This is the output member of a 27 g aeroplane servo: it turns the horn. Heights are from its lower end.

- Bearings: 5 mm bore at 0 to 2.5; 6 mm bore at 10.85 to 13.35, slipped over the top end. No pressing.
- Pinion: steel, 13 teeth, module 0.4, shift +0.4, 8.8 away, teeth from 5.75 to 9.0. On the pinion's axis another wheel turns above 9.0, and comes to 3.37 from this part's axis; a further one, from 2.85 to 4.25 high, comes to 2.98 from it.
- Horn: standard 25-tooth, 6 mm spline ending at 17.9; M2.6 screw reaching 4.7 deep.
- Angle sensor: nylon D-shaped coupling, Ø3.44, flat 1.42 from the axis, 2.4 long, pressed in from below.
- Stops: fixed blocks from 3.1 to 5.5 high and from radius 4.65 outward, faces 1.2 from the axis, to limit travel to 90° each way. The blocks stand on a floor. A wall lies at radius 5.8 up to their tops, and at 6.6 above them.
- Load: 0.56 N m, with 75 N sideways at 18.9. Mass under 2.5 g.
- 20,000 a year.

Mass settles the material. The part has about 675 mm³, which is 1.9 g in 7075 aluminium and 5.3 g in steel. Hard anodising gives the teeth a surface that can run against steel. The sideways load bends the Ø5.2 neck, which the thread hollows, to only about 32 MPa.

Everything is in one piece, so no joint adds slop. The wheel has 31 teeth, shifted by -0.4, with a 3.0 mm face. The journals are 0.004 mm under their bearings' bores. The spline is Ø5.9 over the teeth, so it passes through the 6 mm bearing.

The stop is a lug 2.4 mm wide under the wheel, because another wheel runs close above. It reaches a radius of 5.5 mm, and its half-width of 1.2 mm matches the block faces at 90°. Fillets of 1.7 mm blend it into the shaft.

The D socket is Ø3.4, which makes the coupling 0.04 mm tight. Its flat faces the lug, and there is 0.4 mm of chip room beyond. The M2.6 thread is 5.6 mm deep.

The part in CadQuery (millimetres):

```python
"""Output gear. Last wheel, stop lug, shaft and spline in one; z = 0 is the end of the lower journal, and the lug stands on +x."""

import math
import cadquery as cq


class Gear:
    def __init__(self, teeth, module, shift, stub, backlash):
        self.teeth, self.module, self.shift, self.stub, self.backlash = teeth, module, shift, stub, backlash


class Bearing:
    def __init__(self, bore, outside, width):
        self.bore, self.outside, self.width = bore, outside, width


DECK = 16.5
WELL_DEPTH = 0.5
WELL_FLOOR = DECK - WELL_DEPTH
LEAD_IN = 0.2
GAP = 0.15  # added to the radius of the key's socket at its mouth
PRESSURE_ANGLE = 20
SHIFT = 0.4
OUTPUT_WHEEL = Gear(31, 0.4, -SHIFT, 0, 0.012)
FACE_1, FACE_2, FACE_3, FACE_4 = 1.4, 1.0, 1.6, 3.0
FACE_GAP, END_PLAY = 0.25, 0.05  # between wheels that overlap, and at each thrust face: with all the float taken up, 0.1 is left
WHEEL_1_Z = WELL_FLOOR + FACE_GAP
WHEEL_2_Z = WHEEL_1_Z + FACE_1 + FACE_GAP
OUTPUT_Z = WHEEL_2_Z + FACE_2 + FACE_GAP
WHEEL_3_Z = OUTPUT_Z + FACE_4 + FACE_GAP
TRAIN_TOP = WHEEL_3_Z + FACE_3
SPOT_ANGLE = 120
SPLINE_TEETH, SPLINE_D, SPLINE_ROOT_D, SPLINE_ROOT_FLAT = 25, 5.9, 5.5, 0.2
SPLINE_TOP, SPLINE_FOOT, SPLINE_CHAMFER, SPLINE_CHAMFER_H = 31.3, 27.4, 0.55, 0.8
UPPER_BEARING, LOWER_BEARING = Bearing(6, 10, 2.5), Bearing(5, 9, 2.5)  # MR106 and MR95
UPPER_BEARING_Z = TRAIN_TOP + FACE_GAP
LOWER_BEARING_Z = WELL_FLOOR - 0.1 - LOWER_BEARING.width
JOURNAL_PLAY, JOURNAL_LEAD_IN = 0.004, 0.7  # h5; the spline's hob runs out in the upper journal's long lead-in
UPPER_JOURNAL_D, LOWER_JOURNAL_D = UPPER_BEARING.bore - JOURNAL_PLAY, LOWER_BEARING.bore - JOURNAL_PLAY
COLLAR_D = 6.4
LOWER_COLLAR_D = 5.6
NECK_D = 5.2
COLLAR_TOP = UPPER_BEARING_Z - END_PLAY  # the case screws put no thrust on the bearings
KEY_D = 3.4
KEY_FLAT = 1.4
KEY_LENGTH = 2.4
CHIP_ROOM, DRILL_ANGLE = 0.4, 140
THREAD_D = 2.6
THREAD_DEPTH = 5.6
TAP_DRILL = 2.15
TAP_DRILL_DEPTH = 7.0
LUG_R, LUG_WIDTH, LUG_ROOT_R, LUG_Z = 5.5, 2.4, 1.7, DECK + FACE_GAP  # the stop, in one with the output wheel


def tan(degrees):
    return math.tan(math.radians(degrees))


def tip_d(gear):
    return gear.module * (gear.teeth + 2 + 2 * gear.shift - 2 * gear.stub)


def root_d(gear):
    return gear.module * (gear.teeth - 2.5 + 2 * gear.shift)


def flanks(gear, inner_d=None, outer_d=None, grow=0.0, points=3):
    """For each tooth, the points of its rising and its falling flank; one tooth stands on +x. grow: added to each face."""
    angle = math.radians(PRESSURE_ANGLE)
    pitch_r = gear.module * gear.teeth / 2
    base_r = pitch_r * math.cos(angle)
    low, high = (inner_d or root_d(gear)) / 2, (outer_d or tip_d(gear)) / 2
    thickness = gear.module * (math.pi / 2 + 2 * gear.shift * math.tan(angle)) - gear.backlash + 2 * grow

    def half_angle(r):
        roll = math.acos(min(base_r / r, 1))
        return thickness / (2 * pitch_r) + math.tan(angle) - angle - math.tan(roll) + roll

    def point(r, turn):
        return r * math.cos(turn), r * math.sin(turn)

    radii = [low + (high - low) * k / (points - 1) for k in range(points)]
    middles = [2 * math.pi * k / gear.teeth for k in range(gear.teeth)]
    return [([point(r, m - half_angle(r)) for r in radii], [point(r, m + half_angle(r)) for r in radii[::-1]]) for m in middles]


def between(start, end):
    """The point midway between two others on their common circle about the origin."""
    x, y = start[0] + end[0], start[1] + end[1]
    scale = math.hypot(*start) / math.hypot(x, y)
    return x * scale, y * scale


def teeth(gear, **limits):
    """The outline of a spur gear."""
    all_teeth = flanks(gear, **limits)
    outline = cq.Workplane("XY").moveTo(*all_teeth[0][0][0])
    for (rising, falling), (following, _) in zip(all_teeth, all_teeth[1:] + all_teeth[:1]):
        outline = (
            outline.threePointArc(rising[1], rising[2])
            .threePointArc(between(rising[-1], falling[0]), falling[0])
            .threePointArc(falling[1], falling[2])
            .threePointArc(between(falling[-1], following[0]), following[0])
        )
    return outline.close()


def spline_outline(outside_d, grip=0.0, root_play=0.0):
    """The corners of the serration, with its crests at outside_d; a groove lies on +x. grip: how far each flank is moved into the teeth."""
    root_r, crest_r = SPLINE_ROOT_D / 2 + root_play, outside_d / 2
    apex = (SPLINE_ROOT_D - SPLINE_ROOT_FLAT) / 2 - grip * math.sqrt(2)
    at_root, at_crest = (math.pi / 4 - math.asin(apex / r / math.sqrt(2)) for r in (root_r, crest_r))
    groove = [(crest_r, -at_crest), (root_r, -at_root), (root_r, at_root), (crest_r, at_crest)]
    pitch = 2 * math.pi / SPLINE_TEETH
    return [(r * math.cos(k * pitch + turn), r * math.sin(k * pitch + turn)) for k in range(SPLINE_TEETH) for r, turn in groove]


def flatted(d, flat):
    """A round with one flat, on the +x side, so far from its centre."""
    half = math.sqrt((d / 2) ** 2 - flat**2)
    return cq.Workplane("XY").moveTo(flat, half).threePointArc((-d / 2, 0), (flat, -half)).close()


def turned(*points):
    """The solid that the (radius, height) points sweep about z."""
    return cq.Workplane("XZ").polyline(points).close().revolve(360, (0, 0, 0), (0, 1, 0))


def seat(d, mouth, floor, lead_in=LEAD_IN):
    """A straight hole on the z axis between two heights, with a lead-in at its mouth."""
    inward = math.copysign(lead_in, floor - mouth)
    return turned((0, mouth), (d / 2 + lead_in, mouth), (d / 2, mouth + inward), (d / 2, floor), (0, floor))


(GEAR_LUG, GEAR_WHEEL, GEAR_SHOULDER, GEAR_NECK, GEAR_SPLINE, GEAR_LENGTH) = (
    z - LOWER_BEARING_Z for z in (LUG_Z, OUTPUT_Z, COLLAR_TOP, UPPER_BEARING_Z + UPPER_BEARING.width, SPLINE_FOOT, SPLINE_TOP))

lower_r, upper_r, spline_r, pilot_end = LOWER_JOURNAL_D / 2, UPPER_JOURNAL_D / 2, SPLINE_D / 2, KEY_LENGTH + CHIP_ROOM
drill_end = GEAR_LENGTH - TAP_DRILL_DEPTH
splined = (
    cq.Workplane("XY", origin=(0, 0, GEAR_SPLINE))
    .polyline(spline_outline(SPLINE_D))
    .close()
    .extrude(GEAR_LENGTH - GEAR_SPLINE)
    .intersect(turned((0, GEAR_SPLINE), (spline_r + SPLINE_CHAMFER, GEAR_SPLINE), (spline_r + SPLINE_CHAMFER, GEAR_LENGTH - 2 * SPLINE_CHAMFER_H),
                      (spline_r - SPLINE_CHAMFER, GEAR_LENGTH), (0, GEAR_LENGTH)))
)
shaft = turned((0, 0), (lower_r - LEAD_IN, 0), (lower_r, LEAD_IN), (lower_r, LOWER_BEARING.width), (LOWER_COLLAR_D / 2, LOWER_BEARING.width),
               (LOWER_COLLAR_D / 2, GEAR_WHEEL), (COLLAR_D / 2, GEAR_WHEEL + FACE_4), (COLLAR_D / 2, GEAR_SHOULDER), (upper_r, GEAR_SHOULDER),
               (upper_r, GEAR_NECK - JOURNAL_LEAD_IN), (upper_r - LEAD_IN / 2, GEAR_NECK), (NECK_D / 2, GEAR_NECK), (NECK_D / 2, GEAR_SPLINE), (0, GEAR_SPLINE))
wheel = teeth(OUTPUT_WHEEL).extrude(FACE_4).translate((0, 0, GEAR_WHEEL))

lug_root_x, lug_tip_x = (math.sqrt(r**2 - (LUG_WIDTH / 2) ** 2) for r in (LOWER_COLLAR_D / 2, LUG_R))
lug = (
    cq.Workplane("XY", origin=(0, 0, GEAR_LUG))
    .moveTo(lug_root_x, -LUG_WIDTH / 2)
    .lineTo(lug_tip_x, -LUG_WIDTH / 2)
    .threePointArc((LUG_R, 0), (lug_tip_x, LUG_WIDTH / 2))
    .lineTo(lug_root_x, LUG_WIDTH / 2)
    .threePointArc((-LOWER_COLLAR_D / 2, 0), (lug_root_x, -LUG_WIDTH / 2))
    .close()
    .extrude(GEAR_WHEEL - GEAR_LUG)
    .edges("|Z")
    .edges("<X")
    .fillet(LUG_ROOT_R)
)

gear = shaft.union(wheel).union(splined).union(lug)
# The key's socket, with its flat toward the lug
gear = gear.cut(turned((0, 0), (KEY_D / 2 + GAP, 0), (KEY_FLAT, (KEY_D / 2 + GAP - KEY_FLAT) / tan(SPOT_ANGLE / 2)), (KEY_FLAT, pilot_end),
                       (0, pilot_end + KEY_FLAT / tan(DRILL_ANGLE / 2))))
gear = gear.cut(flatted(KEY_D, KEY_FLAT).extrude(KEY_LENGTH))
gear = gear.cut(seat(THREAD_D, GEAR_LENGTH, GEAR_LENGTH - THREAD_DEPTH))
gear = gear.cut(turned((0, GEAR_LENGTH), (TAP_DRILL / 2, GEAR_LENGTH), (TAP_DRILL / 2, drill_end), (0, drill_end - TAP_DRILL / 2 / tan(DRILL_ANGLE / 2))))

result = gear
```
